A propeller motor's 12 mm steel shaft runs in two sealed ball bearings, 12 x 24 x 6 mm, in an aluminium hub. Their facing sides are 16 mm apart. An aluminium spacer of that length already sits between the outer rings.

An M5 screw in the shaft's end clamps the inner rings with 4 kN. That force must go from one inner ring to the other without loading the balls, also when the hub is warm. Your piece fills the gap between the inner rings. These are about 15.8 mm across at their faces, and nothing may touch the seals or the outer spacer, whose bore is 21 mm.

It turns with the shaft at up to 4,600 rpm. Quantity: 1,600 a year.

The length matters most here. If this spacer differs from the outer one by more than the bearings' end play, the screw loads the balls. I therefore hold the 16 mm to 0.02 mm and leave the faces bare, since a coating would add to the length.

6061-T6 matches the aluminium outer spacer, so the two grow alike as the motor warms. It is strong enough: the ring between 12.1 and 15.6 mm has 76 mm², and 4,000 N gives 53 MPa. That shortens it by about 0.012 mm.

At 15.6 mm the outside stays just within the inner rings' faces, and so off the seals. The bore slides over the shaft with 0.1 mm of play. It is turned from bar, with a 0.3 mm chamfer on one outer edge.

CAD program (build123d, mm):

```python
"""Shaft spacer. Between the inner rings, so that the shaft's screw clamps solid metal and not the balls."""

from build123d import *

def outline(points, plane=Plane.XY):
    """A polygon as a face; a third number rounds that corner."""
    with BuildSketch(plane) as sketch:
        Polygon(*[p[:2] for p in points], align=None)
        for x, y, radius in (p for p in points if len(p) > 2):
            fillet(sketch.vertices().sort_by_distance((x, y, 0))[0], radius)
    return sketch.sketch


def about_z(*lines):
    """The half section of a turned piece from its outside and its bore, both as (z, radius) from the same end."""
    return outline([(r, z) for z, r in lines[0] + lines[1][::-1]], Plane.XZ)


HUB_SINK = 1
HUB_TOP = 29
HUB_LIP = 2
BEARING_BORE = 12
BEARING_WIDE = 6
UPPER_BEARING = HUB_TOP - HUB_LIP - BEARING_WIDE
SHAFT_SPACER_BORE = BEARING_BORE + 0.1
SPACER_LONG = UPPER_BEARING + HUB_SINK - BEARING_WIDE
CAP_NOSE = 15.6


def sleeve_lines(d, bore, length, edge=0.3):
    return [(length, d / 2 - edge), (length - edge, d / 2), (0, d / 2)], [(length, bore / 2), (0, bore / 2)]


section = about_z(*sleeve_lines(CAP_NOSE, SHAFT_SPACER_BORE, SPACER_LONG))
with BuildPart() as spacer:
    revolve(section, Axis.Z)

result = spacer.part
```
